- One half of a tight 90° tube elbow, which leads air from a valve casing into a slide tube. A mirror-image half completes it.
- Casing: 19.5 mm outside, 16.6 mm bore, with a piston sliding in it. The elbow enters a radial port of 12.6 mm.
- Outlet: a socket of 12.6 mm bore, square to both the port and the casing's axis. Its centreline is 17.5 mm from the casing's axis. Its mouth is 11.5 mm from the port's centreline, and the next tube begins inside it at 16.1 mm.
- Adjoining bores are 11.8 mm.
- Worst load: a 50 N thumb push along the socket toward the port, 21.7 mm to one side of the socket's centreline, taken by one elbow.
- Warm, wet breath inside; sweat outside.
- 12,000 a year.

Between the casing's skin and the outlet's centreline there is 17.5 - 9.75 = 7.75 mm, so I bend on a 7.5 mm radius, almost the largest that fits. In 12.5 mm tube that is too tight for ordinary bending. I press the half from 0.4 mm C260 brass, parted in the plane of the bend so that it leaves the die freely, then braze the pair and lacquer it.

The inlet end is hollowed to 8.4 mm radius, 0.1 mm short of the casing's bore, so it can't touch the piston. The outlet end runs 4.5 mm into its socket, for solder.

The thumb's moment is 50 x 21.7 = 1,085 N mm. Over 44.6 mm³ that is 24 MPa in a straight tube, but a bend this tight flattens and multiplies it. I estimate 93 MPa, against about 105 at yield once annealed. The margin is small and has to be tested.

CAD program (CadQuery, mm):

```python
"""Elbow left half."""

import cadquery as cq

crook_sheet = 0.4
tube_d = 12.5
knuckle_start, knuckle_straight, knuckle_bend, knuckle_end = 5.3, 10, 7.5, 16  # start and straight from the casing's axis, the bend's radius, and the end from the port's centreline
casing_d = 19.5
casing_bore = 16.6
knuckle_seat = casing_bore / 2 + 0.1  # the knuckles end just clear of the piston

outer_r = tube_d / 2
inner_r = outer_r - crook_sheet

# Out of a casing along x, round the bend, and on to the distance knuckle_end from the port's centreline.
path = (
    cq.Workplane("XY")
    .moveTo(knuckle_start, 0)
    .lineTo(knuckle_straight, 0)
    .tangentArcPoint((knuckle_straight + knuckle_bend, knuckle_bend), relative=False)
    .lineTo(knuckle_straight + knuckle_bend, knuckle_end)
)

result = (
    cq.Workplane("YZ", origin=(knuckle_start, 0, 0))
    .moveTo(-outer_r, 0)
    .threePointArc((0, outer_r), (outer_r, 0))
    .lineTo(inner_r, 0)
    .threePointArc((0, inner_r), (-inner_r, 0))
    .close()
    .sweep(path)
    .cut(cq.Workplane("XY").cylinder(casing_d, knuckle_seat))
)
```
